The centre body of a small servo carries the motor, potentiometer, board and gear supports. In mm from the middle of its lower face, z up:

- Covers: z=0 and z=11.8, outline 40.6x20 R1.5, M2 screws on 35.4x16. Both joints are spigoted round a 38.7x18.1 cavity and sealed with 0.5 cord.
- x=-9.85: 16 mm motor, face z=10.5, pilot 3.96, M1.6 screws at y=±5. Above it, a 4.02 bush, flange on z=16.1, for the second gear, whose bell hangs round it down to z=13.3 with a 6.9 bore.
- x=-0.25: 2.02 pin, foot z=7.1; round it a 17 mm wheel at z=12 to 13 meets the motor's pinion.
- x=11.5: 6 mm bearing bore from z=13.3, 310 N radial. Below, a 10x10 potentiometer, z=5.9 to 10.3, 4.46 bush on up to z=11.5, 2.5 shaft, M1.6 screws at x=4.4, y=±4.5 through ears that seat at z=6.7.
- Board: top at z=3.4. Lead grommet: notch 5.6 wide to z=3.2, +x end.

The motor sheds 3.5 W. Dust and splashes outside; 4,000 a year.

Heat, close seats and sealed joints all meet in this body, so it is milled from 6061-T6 aluminium, from below and then from above.

One 4 mm bore runs through deck and hood. It centres the motor's pilot and takes the bush, so the two axes agree. The hood is 6 mm across and cut away under its 1.6 mm roof from x = -8.85, which lets the wheel slide in sideways to the motor's pinion.

The bearing's post is 5.99 mm, bored 3 mm for the potentiometer's shaft. At its foot 310 N × 1.25 mm / 19.8 mm³ gives 20 MPa. The pin's seat is 4.7 mm deep and ends on a flat floor, with a 1 mm hole to vent it and knock the pin out.

A 10.1 mm square pocket keys the potentiometer. The upper joint has a lip 1.5 mm high; the lower has a rebate for the cord. Round the board the outer walls are 0.95 mm, thinned to 0.6 mm at the rebate and 0.42 mm at its flared mouth, and the cavity's cut corners leave solid metal round the case screws.

The model, in CadQuery:

```python
"""Middle case. Its origin is the middle of its lower face; names in Z_ are product heights, from the servo's underside 2.5 mm below that face."""

import math
import cadquery as cq

CASE_L, CASE_W, CASE_R = 40.6, 20, 1.5
Z_LOWER_SEAM = 2.5
Z_UPPER_SEAM = 14.3
OUTPUT_X = 11.5
COARSE_PITCH = {1.6: 0.35, 2: 0.4, 3: 0.5}
SCREW_PITCH = (35.4, 16)
CASE_SCREW_HOLE = 2.2
SMALL_SCREW = 1.6
SMALL_SCREW_HOLE = 1.8
LEAD_IN, EDGE = 0.3, 0.1
FINE, COARSE = 0.3, 0.5  # modules
MOTOR_PINION, WHEEL_1 = (FINE, 8), (FINE, 56)  # module, teeth
PINION_3, OUTPUT_WHEEL = (COARSE, 17), (COARSE, 30)


def centre_distance(pinion, wheel):
    module, teeth = pinion
    return module * (teeth + wheel[1]) / 2


CENTRE_X = OUTPUT_X - centre_distance(PINION_3, OUTPUT_WHEEL)
MOTOR_X = CENTRE_X - centre_distance(MOTOR_PINION, WHEEL_1)  # gear 2 stands on the same axis, over the motor
Z_DECK = Z_UPPER_SEAM
Z_HOOD_ROOF = (17, 18.6)
PIN_SEAT_D = 2
KNOCK_OUT_D = 1
Z_PIN_FOOT = 9.6
BUSH_SEAT_D = 4
BEARING_BORE = 6
JOURNAL_D = BEARING_BORE - 0.01
ABUTMENT_D = 6.8
Z_LOWER_BEARING = 15.8
Z_POST = 18.2
CAVITY_L = 38.7
CAVITY_W = 18.1
CAVITY_CUT = 5.8
CAVITY_R = 3
LIP_H, LIP_T, LIP_PLAY = 1.5, 0.7, 0.025
REBATE_W = 0.38
REBATE_H = 0.8
REBATE_LEAD_ANGLE = 30
HOOD_D, WHEEL_1_ROOM_R = 6, 8.6
Z_MOTOR_FACE = 13
MOTOR_POCKET_D = 16.1
PILOT_D = BUSH_SEAT_D
MOTOR_SCREW_PITCH = 10
POT_W = 10
POT_R = 1.8
POT_PLAY = 0.1
POT_BUSH_D = 4.5
POT_BUSH_L = 1.2
POT_SHAFT_HOLE = 3
POT_SCREW_X = 4.4
POT_SCREW_PITCH = 9
POT_THREAD_L = 3
POT_DRILL_L = 3.8
Z_LEDGE = 5.9
BAY_X, BAY_W, BAY_R, Z_BAY = 1.5, 16.1, 1.7, 9.2
NOTCH_W, Z_NOTCH, NOTCH_L = 5.6, 5.7, 3


def level(z, x=0):
    """Workplane at a product height, with its origin at x."""
    return cq.Workplane("XY", origin=(x, 0, z - Z_LOWER_SEAM))


def turned(points):
    """Round piece about the Z axis, from the (radius, z) corners of its half section."""
    return cq.Workplane("XZ").polyline(points).close().revolve(360, (0, 0, 0), (0, 1, 0))


def cavity_outline(grow=0):
    """The eight-sided room between the corner screws."""
    return (
        cq.Sketch()
        .rect(CAVITY_L + 2 * grow, CAVITY_W + 2 * grow)
        .vertices()
        .chamfer(CAVITY_CUT + grow * (2 - math.sqrt(2)))
        .reset()
        .vertices()
        .fillet(CAVITY_R + grow)
        .reset()
    )


def bay_outline():
    """A stretch of the cavity, with a cutter's radius in its new corners."""
    return (
        cavity_outline()
        .push([((BAY_X + CASE_L) / 2, 0)])
        .rect(CASE_L - BAY_X, BAY_W, mode="i")
        .reset()
        .vertices("<X or >Y or <Y")
        .fillet(BAY_R)
        .reset()
    )


def pot_pocket_outline(grow=0):
    """Square pocket that keys the potentiometer."""
    side = POT_W + POT_PLAY + 2 * grow
    return (
        cq.Sketch()
        .push([(OUTPUT_X, 0)])
        .rect(side, side)
        .reset()
        .vertices()
        .fillet(POT_R - POT_PLAY + grow)
        .reset()
    )


def tapped_hole(size, thread_l, drill_l):
    """Blind tapped hole that runs up from z = 0 and ends in the drill's point."""
    core_r = (size - COARSE_PITCH[size]) / 2
    point = core_r / math.tan(math.radians(70))
    return turned([(0, 0), (size / 2, 0), (size / 2, thread_l), (core_r, thread_l), (core_r, drill_l), (0, drill_l + point)])


def lead_in(diameter):
    """Chamfer cutter for the mouth of a bore that runs up from z = 0."""
    height = LEAD_IN + EDGE
    return turned([(0, 0), (diameter / 2 + LEAD_IN, 0), (diameter / 2 - EDGE, height), (0, height)])


case = (
    cq.Workplane("XY")
    .box(CASE_L, CASE_W, Z_UPPER_SEAM - Z_LOWER_SEAM, centered=(True, True, False))
    .edges("|Z")
    .fillet(CASE_R)
)

# Locating lip round the deck, eased inside where the first wheel passes
wheel_room = level(Z_DECK, CENTRE_X).circle(WHEEL_1_ROOM_R).extrude(LIP_H)
lip = (
    level(Z_DECK)
    .placeSketch(cavity_outline(-LIP_PLAY))
    .extrude(LIP_H)
    .faces(">Z")
    .edges()
    .chamfer(LEAD_IN)
    .cut(level(Z_DECK).placeSketch(cavity_outline(-LIP_T)).extrude(LIP_H))
    .cut(wheel_room)
)
case = case.union(lip)

# Post of the lower bearing; its shoulder is eased where the first wheel passes
abutment = (
    level(Z_DECK, OUTPUT_X)
    .circle(ABUTMENT_D / 2)
    .extrude(Z_LOWER_BEARING - Z_DECK)
    .cut(wheel_room)
)
journal = (
    level(Z_LOWER_BEARING, OUTPUT_X)
    .circle(JOURNAL_D / 2)
    .extrude(Z_POST - Z_LOWER_BEARING)
    .faces(">Z")
    .edges()
    .chamfer(LEAD_IN)
)
case = case.union(abutment).union(journal)

# Hood over the motor pinion; the first wheel slides in under its roof
hood = (
    level(Z_DECK, MOTOR_X)
    .circle(HOOD_D / 2)
    .extrude(Z_HOOD_ROOF[1] - Z_DECK)
    .cut(
        level(Z_DECK, CENTRE_X - WHEEL_1_ROOM_R)
        .box(HOOD_D, HOOD_D, Z_HOOD_ROOF[0] - Z_DECK, centered=(False, True, False))
    )
)
case = case.union(hood)

# Room for a seam ring. Its mouth is wider than the cord, and eases over it
wall, flare = REBATE_W - LIP_PLAY, LEAD_IN * math.tan(math.radians(REBATE_LEAD_ANGLE))
case = case.cut(
    level(Z_LOWER_SEAM).placeSketch(cavity_outline(wall + flare)).extrude(LEAD_IN, taper=REBATE_LEAD_ANGLE)
).cut(level(Z_LOWER_SEAM).placeSketch(cavity_outline(wall)).extrude(REBATE_H))

# From below: board ledge, bay, motor and potentiometer pockets
for outline, z in ((cavity_outline(), Z_LEDGE), (bay_outline(), Z_BAY), (pot_pocket_outline(), Z_MOTOR_FACE)):
    case = case.cut(level(Z_LOWER_SEAM).placeSketch(outline).extrude(z - Z_LOWER_SEAM))
case = case.cut(level(Z_BAY).placeSketch(pot_pocket_outline(LEAD_IN)).extrude(LEAD_IN, taper=45))
for x, diameter, z0, z1 in (
    (MOTOR_X, MOTOR_POCKET_D, Z_LEDGE, Z_MOTOR_FACE),
    (MOTOR_X, PILOT_D, Z_MOTOR_FACE, Z_HOOD_ROOF[1]),
    (OUTPUT_X, POT_BUSH_D, Z_MOTOR_FACE, Z_MOTOR_FACE + POT_BUSH_L),
    (OUTPUT_X, POT_SHAFT_HOLE, Z_MOTOR_FACE + POT_BUSH_L, Z_POST),
):
    case = case.cut(level(z0, x).circle(diameter / 2).extrude(z1 - z0))
    case = case.cut(lead_in(diameter).translate((x, 0, z0 - Z_LOWER_SEAM)))
thread = tapped_hole(SMALL_SCREW, POT_THREAD_L, POT_DRILL_L)
for y in (-POT_SCREW_PITCH / 2, POT_SCREW_PITCH / 2):
    case = case.cut(thread.translate((POT_SCREW_X, y, Z_BAY - Z_LOWER_SEAM)))

# Grommet notch, with a lead-in on both flanks
half, top = NOTCH_W / 2, Z_NOTCH - Z_LOWER_SEAM
case = case.cut(
    cq.Workplane("YZ", origin=(CASE_L / 2, 0, 0))
    .polyline([(half + LEAD_IN, 0), (half, LEAD_IN), (half, top), (-half, top), (-half, LEAD_IN), (-half - LEAD_IN, 0)])
    .close()
    .extrude(-NOTCH_L)
)

# Seat of the centre pin, with a hole to vent it and to knock the pin out; lead-ins from above; screw holes
case = case.cut(level(Z_PIN_FOOT, CENTRE_X).circle(PIN_SEAT_D / 2).extrude(Z_DECK - Z_PIN_FOOT))
case = case.cut(level(Z_LEDGE, CENTRE_X).circle(KNOCK_OUT_D / 2).extrude(Z_DECK - Z_LEDGE))
for x, diameter, z in ((CENTRE_X, PIN_SEAT_D, Z_DECK), (MOTOR_X, BUSH_SEAT_D, Z_HOOD_ROOF[1])):
    case = case.cut(lead_in(diameter).rotate((0, 0, 0), (0, 1, 0), 180).translate((x, 0, z - Z_LOWER_SEAM)))
case = case.cut(
    level(Z_MOTOR_FACE, MOTOR_X)
    .pushPoints([(0, -MOTOR_SCREW_PITCH / 2), (0, MOTOR_SCREW_PITCH / 2)])
    .circle(SMALL_SCREW_HOLE / 2)
    .extrude(Z_DECK - Z_MOTOR_FACE)
)
case = case.cut(
    level(Z_LOWER_SEAM)
    .rarray(*SCREW_PITCH, 2, 2)
    .circle(CASE_SCREW_HOLE / 2)
    .extrude(Z_UPPER_SEAM - Z_LOWER_SEAM)
)

result = case
```
